A camera mast stands on a riveted aluminium box, and its foot would land on rivet heads. This part goes between them.

- Datum: the middle of the foot, on the box's top plate; x along the box.
- M6 threads in the top plate at x = ±42, y = ±14 mm.
- Rivet heads 7 mm across and 2.4 mm high, at y = ±28.5 and x = -48, -6 and 36 mm.
- The mast's foot is 110 mm long. Its underside is flat to y = ±25.7 mm and then curves up. It has 6.6 mm holes over the threads.
- Load: up to 600 N, down or up, with jolts.
- Outdoors; the neighbours are bare aluminium.
- Six a year.

The foot must clear heads 2.4 mm high, so the pad is cut from 3.04 mm sheet, which leaves 0.64 mm. It also has to fit between the two rows. Their heads begin 25 mm from the centre line; at 48 mm wide the pad ends at 24 mm, 1 mm short of them on each side.

It is 110 mm long, as long as the foot, so the foot is supported from end to end. The 600 N spread over that area is only about 0.1 MPa, so strength decides nothing.

6061-T6 matches the aluminium on both sides and avoids a corroding pair. Four 6.6 mm holes let the foot's own screws pass through and hold the pad, with 6.7 mm of metal to the long edges. Laser cutting gives the outline, holes and 3 mm corners in one go, with no bends.

The part in build123d (millimetres):

```python
"""Foot pad. Lifts the mast's foot over the heads of the six rivets that tie the top plate to the skins beside it"""

from build123d import *

T_THIN = 3.04
CLEAR = {3: 3.4, 4: 4.5, 5: 5.5, 6: 6.6, 8: 9, 10: 11, 12: 13}
FOOT_L, FOOT_PAD_W, FOOT_SCREWS = 110, 48, [(x, y) for x in (-42, 42) for y in (-14, 14)]


def outline(*corners):
    """A closed sketch through corners (x, y), or (x, y, radius) where they are rounded."""
    with BuildSketch() as sketch:
        Polygon(*[c[:2] for c in corners], align=None)
        for x, y, radius in [c for c in corners if len(c) > 2]:
            fillet(sketch.vertices().sort_by_distance((x, y, 0))[0], radius)
    return sketch.sketch


def panel(x0, x1, y0, y1, radius=0):
    return outline(*[(x, y, radius) if radius else (x, y) for x, y in ((x0, y0), (x1, y0), (x1, y1), (x0, y1))])


def cut_sheet(sketch, thickness, plane=Plane.XY, mode=Mode.ADD):
    extrude(plane * sketch, thickness, dir=plane.z_dir, mode=mode)


def holes(points, d, plane=Plane.XY, depth=None):
    """Holes square to the plane: right through, or depth to each side of it."""
    with Locations(*[plane.location * Pos(*p) for p in points]):
        Cylinder(d / 2, 2 * (depth or 700), mode=Mode.SUBTRACT)


with BuildPart() as part:
    cut_sheet(panel(-FOOT_L / 2, FOOT_L / 2, -FOOT_PAD_W / 2, FOOT_PAD_W / 2, 3), T_THIN)
    holes(FOOT_SCREWS, CLEAR[6])

result = part.part
```
